Design the piece that takes torque from a robot joint's gear to the next limb.
- Heights are along the joint axis, from the housing's mounting face.
- Bearing inner ring: bore 50, from −10 to +3. A shim, nominally 0.2, lies under it. The ring must end 0.01 above your upper face, where a 1.9 mm clamp ring grips it. The clamp ring has a bore of 20.4 and the gear cup's pattern of holes, with 4.2 for the pins.
- Gear cup, on the clamp ring: bore 20, 3.5 thick. At radius 15 it has four 4.06 pin holes from 0°, and eight M4 clearance holes from 22.5°.
- Limb disc: bore 58, floor at −15.5. Eight M5 clearance holes at radius 20.5 from 0°; two 4 mm dowels at radius 21, at 157.5° and 337.5°.
- Cable tube: 15.03 outside, 12 bore, pressed in down to −4. The cable bends sideways below it.
- Torque 47 N m rated, 100 N m peak, reversing.
- 400 a year.

Every centring face is round and shares one axis, so the part is turned, then drilled. 7075-T6 suits threads and pin holes under reversing torque.

The 50.01 mm seat is 0.01 tight in the bearing. A 57.96 mm collar below it holds the shim and centres the limb disc. A 19.96 mm spigot centres the gear cup, so the dowels need not.

If the four dowels drove alone, each would carry 100 / 0.015 / 4 = 1,667 N at 100 N m. Over about 6.3 mm of hole that is a mean pressure of 66 MPa. But the force acts in the middle of the cup, 1.9 + 1.75 mm above the flange and 3.95 mm above the hole's full bore, so the pressure at the mouth rises to 66 × (4 + 6 × 3.95 / 6.3) = about 510 MPa, which is near the yield strength of 7075-T6. The screws must therefore carry the torque: eight M4 of class 12.9, tightened to 6.5 kN each, hold 8 × 6,500 × 0.12 × 0.015 = 94 N m by friction. That is twice the rated torque, and leaves the dowels only the rest of a peak. The holes are reamed to 3.98 for a press fit and held to a position of 0.03, so that all four pins enter the cup's 4.06 holes.

The M4 threads stand 22.5° from the M5 threads, which leaves 4.3 mm between them. The tube's 15 H7 bore ends on a step at −4. Below it the bore flares from 13 to 25 mm, to ease the cable's bend. Unrounded edges where the flare begins and ends, at −8 and −15.5, could chafe the cable, so both are rounded to 1 mm.

CAD program (CadQuery, mm):

```python
"""Output flange."""

import math
import cadquery as cq

PITCH = {3: 0.5, 4: 0.7, 5: 0.8, 6: 1, 10: 1}
DOWEL_FIT = 0.02  # a dowel's hole is reamed so much under size where it is pressed in, and over where it slips in
MAIN_BEARING = (25, 40, -10, 3)  # crossed roller bearing 50 x 80 x 13: bore, outside, from, to
SHIM_T, NIP = 0.2, 0.01  # each ring of it is measured, and gets the shim (0.15 to 0.35) that leaves it so much proud of its seat
OUTPUT_R = 29
OUTPUT_Z = -15.5
CUP_BOLT_R = 15
TIGHT = 0.005
TUBE_R = 7.5
TUBE_Z = -4
OUTPUT_BOLT_R = 20.5


def circle_of(radius, count, start=0):
    return [(radius * math.cos(a), radius * math.sin(a)) for a in (math.radians(start + 360 * k / count) for k in range(count))]


def reamed(body, face, points, d, depth, lead=0.3):
    return body.copyWorkplane(face).pushPoints(points).cskHole(d, d + 2 * lead, 90, depth)


def tapped(body, face, points, m, depth):
    """A blind thread, drilled three pitches deeper."""
    body = body.copyWorkplane(face).pushPoints(points).hole(m, depth)
    return body.copyWorkplane(face).pushPoints(points).hole(m - PITCH[m], depth + 3 * PITCH[m])


CUP_FACE = cq.Workplane("XY", origin=(0, 0, MAIN_BEARING[3]))
OUTPUT_FACE = cq.Workplane(cq.Plane((0, 0, OUTPUT_Z), (1, 0, 0), (0, 0, -1)))  # seen from below, so its angles run clockwise about Z

CUP_SCREWS = circle_of(CUP_BOLT_R, 8, 22.5)
CUP_DOWELS = circle_of(CUP_BOLT_R, 4)  # they back up the screws' friction in driving from the gear cup
OUTPUT_SCREWS = circle_of(OUTPUT_BOLT_R, 8)
OUTPUT_DOWELS = circle_of(21, 2, 22.5)
INNER_SEAT_Z = MAIN_BEARING[2] - SHIM_T + NIP
OUTPUT_FLANGE = [(12, OUTPUT_Z), (OUTPUT_R - 0.4, OUTPUT_Z), (OUTPUT_R - 0.02, OUTPUT_Z + 0.4), (OUTPUT_R - 0.02, INNER_SEAT_Z), (MAIN_BEARING[0] + TIGHT, INNER_SEAT_Z),
                 (MAIN_BEARING[0] + TIGHT, 2.5), (24.5, MAIN_BEARING[3]), (9.98, MAIN_BEARING[3]), (9.98, 7.5), (9.5, 8), (TUBE_R + 0.5, 8), (TUBE_R, 7.5), (TUBE_R, TUBE_Z),
                 (6.5, TUBE_Z), (6.5, -8)]

flange = cq.Workplane("XZ").polyline(OUTPUT_FLANGE).close().revolve(360, (0, 0, 0), (0, 1, 0))
# The flare's two edges are rounded, so that they don't chafe the cable
flange = flange.edges("%CIRCLE").filter(lambda e: e.radius() < 13 and e.Center().z < -7).fillet(1)

flange = tapped(flange, CUP_FACE, CUP_SCREWS, 4, 10)
flange = reamed(flange, CUP_FACE, CUP_DOWELS, 4 - DOWEL_FIT, 7.5)
flange = tapped(flange, OUTPUT_FACE, OUTPUT_SCREWS, 5, 11.5)
flange = reamed(flange, OUTPUT_FACE, OUTPUT_DOWELS, 4 - DOWEL_FIT, 7)

result = flange
```
